A floor scrubber's squeegee is a curved channel, open below, with a rubber blade on each side. This is the channel's front wall, which backs the front blade. Datum: the middle of its front face, at the underside of the top plate.
- The blade's back must run from the datum through points 612 mm to each side and 98.6 mm ahead, where it meets the rear blade.
- The rear wall's front face starts 42 mm behind the datum and bows forward at 1,354 mm radius.
- The top plate, 4 mm stainless, is welded on above.
- The blade's edge hangs 71 mm below the datum and needs about 30 mm free to bend.
- Hand screws, M6, clamp blade and strap 20 mm below the datum, about 200 mm apart.
- Blade drag about 100 N; constant detergent. 400 a year.

Three points fix the bow: (612² + 98.6²)/(2 × 98.6) gives a radius of about 1,950 mm. The wall is a strip of 304 stainless, laser-cut flat with its holes, rolled to that radius and welded under the top plate. Painted steel would lose its coat under the blade.

It needn't run as far as the blade. The two walls close on each other toward the ends, and 538 mm from the middle this one's back would touch the rear wall. It stops just short of that, at 531 mm and with 0.7 mm to spare, about 1,077 mm long round the bow.

The height is 41 mm, which leaves the blade its 30 mm to bend. The thickness is 6 mm because the M6 hand screws go straight into tapped holes; thinner sheet would need nuts inside the channel, in the way of the dirty water. Six holes lie 6° apart, or 204 mm along the face.

The model, in FreeCAD:

```python
"""Bar front. x runs ahead, y to the left and z up; the brief's datum is at (24, 0, 129)."""

import math
import FreeCAD as App
import Part
from FreeCAD import Vector

UP = Vector(0, 0, 1)
BAR_R = 1336
BAR_GAP = 36
BAR_WALL = 6
BAR_Z = (88, 129)
FRONT_R = 1950
WALL_ANGLE = 15.8  # to each side, on its own bow
STRAP_Z = (94, 124)
BLADE_SCREWS = range(-15, 16, 6)


def polar(radius, angle, z=0):
    return Vector(radius * math.cos(math.radians(angle)), radius * math.sin(math.radians(angle)), z)


BAR_FRONT = BAR_R - BAR_GAP / 2 - BAR_WALL
centre = Vector(BAR_R - BAR_FRONT + FRONT_R, 0, 0)
hole = 6

start = 180 - WALL_ANGLE
inner, outer = FRONT_R, FRONT_R + BAR_WALL
corners = [(inner, BAR_Z[0]), (outer, BAR_Z[0]), (outer, BAR_Z[1]), (inner, BAR_Z[1])]
points = [centre + polar(radius, start, z) for radius, z in corners]
profile = Part.Face(Part.makePolygon(points + points[:1]))
layer = profile.revolve(centre, UP, 2 * WALL_ANGLE)

pegs = [
    Part.makeCylinder(hole / 2, 12, centre + polar(FRONT_R - 3, 180 - at, sum(STRAP_Z) / 2), polar(1, 180 - at))
    for at in BLADE_SCREWS
]
layer = layer.cut(pegs)

result = layer
Part.show(result)
```
